An obstacle sensor's head plugs on top of a small quadcopter. This part closes it from behind and carries it. Origin: middle of the head's lower edge, on the front shell's rear rim; y rearward, z up; mm.

The front shell is 38 wide and 34.2 high outside, with corners of 6.5 and walls of 1. Its four bosses for 1.4 screws end at y -1.4, at (x ±11.6, z 30.6) and (±15.5, 6.4). The sensor board, 27 x 19, is held by two 1.4 screws at x ±10.5, z 18, with its back at y -2.4.

The head stands on a foot, whose flat top reaches back to y 12. Two 1.7 screws come up through it at x ±5.5, y 4.8, and go 5 deep. Between them a lead passes with its plug on, which needs 3.4 x 5.8.

A knock of 15 N may push the head back anywhere up to its top. Nothing limits the room behind. 60,000 a year.

The foot's screws lie behind the front shell, so the back bulges out over them. Two steps do this: 29 wide out to y 4.1, then 22.8 wide out to y 9. A rim plate fits inside the front shell's walls, and four sunk screws draw the two together.

The worst knock is at the top: 15 x 34 = 510 N mm. The head tips over its rear edge, 4.2 behind the screws, so each screw holds 510 / 4.2 / 2 = 61 N. Of the 5 in the hole, the screw's point takes 1.4 and the hole's lead-in 0.3, so about 3.3 of full thread holds. That is 61 / (π x 1.7 x 3.3) = 3.5 MPa in shear, and moulded ABS is good for it. Each screw hole has a solid block joined to the back wall.

Two posts reach forward and hold the board. A slot between the foot's screws lets the lead through with its plug on.

The part draws front to back. Only the two screw holes and the slot run upward, and one side core forms all three. Four grooves cross the upper slope.

The part in FreeCAD (millimetres):

```python
"""Head back."""

import math
import FreeCAD as App
import Part
from FreeCAD import Vector

FLANK = 1.2
THIN = 1.0
DRAFT = 1.0
BOSS_D, BOSS_DRAFT = 3.6, 0.6
SCREW, SMALL_SCREW, HINGE_SCREW, MOTOR_SCREW = 1.7, 1.4, 2.2, 1.6
PILOT = {SMALL_SCREW: 1.1, SCREW: 1.35, HINGE_SCREW: 1.75}  # cored for thread-forming screws
HEAD = {SMALL_SCREW: (2.7, 1.16), SCREW: (3.2, 1.41), HINGE_SCREW: (4.2, 1.83), MOTOR_SCREW: (3.2, 1.3)}
HEAD_SIZE = (38, 34.2)
HEAD_R = 6.5
BACK_STEPS = [(29, 29.2, 0.1, 26.4, 26.2, 4.1), (22.8, 24.6, 4, 18.4, 19.4, 9)]  # width, height and y where each step starts, and at its rear end
HEAD_SCREWS = [(11.6, 30.6), (15.5, 6.4)]
NECK_SCREW_AT = (5.5, 4.8)
SENSOR_AT = (0, -2.4, 18)
SENSOR_HOLE_X = 10.5
LEAD_SLOT = (3.4, 5.8)


def tan(degrees):
    return math.tan(math.radians(degrees))


def pair(*points):
    """Each point and its twin on the right."""
    return [(side * p[0], *p[1:]) for p in points for side in (1, -1)]


def oblong(w, l, x=0, y=0):
    return [(x - w / 2, y - l / 2), (x + w / 2, y - l / 2), (x + w / 2, y + l / 2), (x - w / 2, y + l / 2)]


def moved_in(plan, by):
    """An anticlockwise plan with each edge moved inward by its own amount."""
    edges = []
    for a, b, shift in zip(plan, [*plan[1:], plan[0]], by):
        n = Vector(a[1] - b[1], b[0] - a[0], 0).normalize()
        edges.append((n.x, n.y, n.x * a[0] + n.y * a[1] + shift))
    return [((c * e - b * f) / (a * e - b * d), (a * f - c * d) / (a * e - b * d)) for (a, b, c), (d, e, f) in zip([edges[-1], *edges], edges)]


def outline(plan, z, r=0):
    """A closed wire on a rectangular plan, with its corners rounded to r."""
    corners = [Vector(x, y, z) for x, y in plan]
    if not r:
        return Part.makePolygon([*corners, corners[0]])
    arcs = []
    for before, corner, after in zip([corners[-1], *corners], corners, [*corners[1:], corners[0]]):
        u = (before - corner).normalize() * r
        v = (after - corner).normalize() * r
        arcs.append(Part.Arc(corner + u, corner + (u + v) * (1 - math.sqrt(0.5)), corner + v))
    edges = []
    for arc, following in zip(arcs, [*arcs[1:], arcs[0]]):
        edges += [arc.toShape(), Part.LineSegment(arc.EndPoint, following.StartPoint).toShape()]
    return Part.Wire(edges)


def drafted(plan, z0, z1, lean=DRAFT, r=0, inset=0, past=0):
    """A block on a plan at z0 that narrows toward z1; lean is one angle, or one for each edge. It starts past z0 by past."""
    leans = lean if isinstance(lean, list) else [lean] * len(plan)
    way, wires = math.copysign(1, z1 - z0), []
    for rise in (-past, abs(z1 - z0)):
        by = [inset * math.hypot(1, tan(a)) + rise * tan(a) for a in leans]
        wires.append(outline(moved_in(plan, by), z0 + way * rise, r and max(r - min(by), 0.3)))
    return Part.makeLoft(wires, True, True)


def peg(d, z0, z1, x=0, y=0, lean=BOSS_DRAFT):
    """A round boss or core of diameter d at z1 that widens toward z0."""
    base, way, h = Vector(x, y, z0), Vector(0, 0, math.copysign(1, z1 - z0)), abs(z1 - z0)
    return Part.makeCone(d / 2 + h * tan(lean), d / 2, h, base, way) if lean else Part.makeCylinder(d / 2, h, base, way)


def across(section, x0, x1):
    """A prism along x on a section of (y, z) points."""
    points = [Vector(x0, y, z) for y, z in section]
    return Part.Face(Part.makePolygon([*points, points[0]])).extrude(Vector(x1 - x0, 0, 0))


def pilot(screw, z0, z1, x=0, y=0):
    """A screw's cored hole from z0 to z1, with a lead-in."""
    r, h = PILOT[screw] / 2, abs(z1 - z0)
    way, taper = Vector(0, 0, math.copysign(1, z1 - z0)), h * tan(BOSS_DRAFT)
    base = Vector(x, y, z0)
    lead_in = Part.makeCone(r + 0.2, r + taper / 3, 0.3, base, way)
    core = Part.makeCone(r + taper / 3, r - taper * 2 / 3, h - 0.3, base + way * 0.3, way)
    return lead_in.fuse(core)


def sunk(screw, z0, seat, z1, x=0, y=0):
    """A counterbore from z0 to the head's seat, and the clearance hole on to z1."""
    return peg(HEAD[screw][0] + 0.3, z0, seat, x, y).fuse(peg(screw + 0.2, z0, z1, x, y, 0))


FORWARD = App.Placement(Vector(0, 0, 0), App.Rotation(Vector(1, 0, 0), 90)).toMatrix()  # for what is drawn toward the nose: plans are (x, z) and heights run along -y
HEAD_PLAN = oblong(*HEAD_SIZE, 0, HEAD_SIZE[1] / 2)


def hump(inset=0):
    """The two steps of the head's back."""
    steps = []
    for w0, h0, y0, w1, h1, y1 in BACK_STEPS:
        leans = [0.5, *(math.degrees(math.atan(d / (y1 - y0))) for d in ((w0 - w1) / 2, h0 - h1, (w0 - w1) / 2))]
        floor = inset * 2.2
        roof = h0 - inset * 0.7 * (h0 - h1 > y1 - y0)  # the grooved slope is thicker
        plan = [(-w0 / 2, floor - inset), (w0 / 2, floor - inset), (w0 / 2, roof), (-w0 / 2, roof)]
        steps.append(drafted(plan, -y0, inset * FLANK - y1, leans, r=1.4, inset=inset, past=2.8 if inset else 0).transformed(FORWARD))
    return steps[0].fuse(steps[1])


def neck_holes():
    x, y = NECK_SCREW_AT
    return [*(pilot(SCREW, 0, 5.6, *p) for p in pair((x, y))), drafted(oblong(*LEAD_SLOT, 0, y), 0, 2.4, 0.5, r=0.6)]


w0, h0, y0, w1, h1, y1 = BACK_STEPS[1]
back = drafted(HEAD_PLAN, THIN + 0.4, -0.3, 2, r=HEAD_R + 0.3, inset=THIN + 0.12).transformed(FORWARD)
back = back.fuse(hump()).removeSplitter()
back = back.cut(hump(THIN))
# four grooves across the hump's slope
for k in range(4):
    share = (k + 0.9) / 4.8
    y, z = y0 + (y1 - y0) * share, h0 + (h1 - h0) * share
    half = (w0 + (w1 - w0) * share) / 2 - 1.6
    back = back.cut(across([(y - 0.3, z + 0.6), (y - 0.3, z - 0.15), (y + 0.6, z - 0.2), (y + 0.6, z + 0.6)], -half, half))
for x, y in pair(NECK_SCREW_AT):
    back = back.fuse(drafted(oblong(BOSS_D, 5.4, x, 3.9), 0.5 - y1, 1.9 - y).transformed(FORWARD))
back = back.removeSplitter()
posts = pair((SENSOR_HOLE_X, SENSOR_AT[2]))
for p in posts:
    back = back.fuse(peg(BOSS_D - 0.6, -y1, -SENSOR_AT[1], *p).transformed(FORWARD).common(hump(THIN / 2)))
back = back.removeSplitter()
for p in posts:
    back = back.cut(pilot(SMALL_SCREW, -SENSOR_AT[1], -SENSOR_AT[1] - 4.6, *p).transformed(FORWARD))
for hole in [*neck_holes(), *(sunk(SMALL_SCREW, -6, 0.4, 3, *p).transformed(FORWARD) for p in pair(*HEAD_SCREWS))]:
    back = back.cut(hole)

result = back.removeSplitter()
Part.show(result)
```
